Each hook of a hoist needs a gate that shuts behind the sling and gives way inward to a thumb. Take its pivot as datum, with y toward the hook's nose. The pivot is an M3 screw through a lug on the hook, 5 mm thick and of 5 mm radius. On each side of the lug sits a spacer sleeve, 6 mm long, with a spring coil of 8 mm outside diameter round it.

The nose's inner face, 15 mm wide there, runs from (-11, 42.5) to (-7.5, 55). The gate must swing 54 degrees inward, toward the hook's bow, which is 19 to 21 mm thick. The spring shuts it with 115 N mm; the gate carries no load but gets knocked, outdoors. Two go on every hoist, so 40,000 a year.

I bend it as a U from 1.2 mm S355 strip, which is stiff against knocks and gives two cheeks for the pivot. Lug and sleeves add up to 17 mm, so 17.6 mm between the cheeks leaves a little play, and the outside is 20 mm wide. That also covers the 15 mm nose.

The back lies 8.5 mm to the side of the pivot, clear of the spring coils, and ends 46 mm along, where it meets the nose from inside. So it can open only inward.

Round the pivot the cheeks are about 14 mm deep, to hold the 3.2 mm holes. Toward the tip they taper to 4.5 mm. The bow is thicker than the space between them, so deep cheeks would strike it and stop the gate early.

The strip is stamped, bent in one channel die, tumbled and zinc plated.

The model, in CadQuery:

```python
"""Latch. The pivot is the z axis; the back faces -x."""

import cadquery as cq

LATCH_HOLE = 3.2
LATCH_T = 1.2
LATCH_W = 20
LATCH_L = 46
LATCH_BACK = 8.5


def channel(width, height, t, length):
    """A U of sheet along y, standing on z = 0, bent at a radius of one thickness."""
    inside = (
        cq.Workplane("XY")
        .box(width - 2 * t, 2 * length, height, centered=(True, True, False))
        .edges("|Y and <Z")
        .fillet(t)
        .translate((0, 0, t))
    )
    return (
        cq.Workplane("XY")
        .box(width, 2 * length, height, centered=(True, True, False))
        .edges("|Y and <Z")
        .fillet(2 * t)
        .cut(inside)
    )


LATCH_CHEEK = [(-LATCH_BACK, -5, 0), (5.4, -5, 2.5), (5, 3.5, 4.9), (-2.5, 10, 12), (-LATCH_BACK + 4.5, LATCH_L, 1.5), (-LATCH_BACK, LATCH_L, 0)]

latch = cq.Workplane("XY").polyline([c[:2] for c in LATCH_CHEEK]).close().extrude(LATCH_W, both=True)
for x, y, r in LATCH_CHEEK:
    if r:
        latch = latch.edges("|Z").edges(cq.selectors.NearestToPointSelector((x, y, 0))).fillet(r)

sheet = channel(LATCH_W, 20, LATCH_T, 60).rotate((0, 0, 0), (0, 1, 0), 90).translate((-LATCH_BACK, 0, 0))
pivot = cq.Workplane("XY").circle(LATCH_HOLE / 2).extrude(LATCH_W, both=True)

result = latch.intersect(sheet).cut(pivot)
```
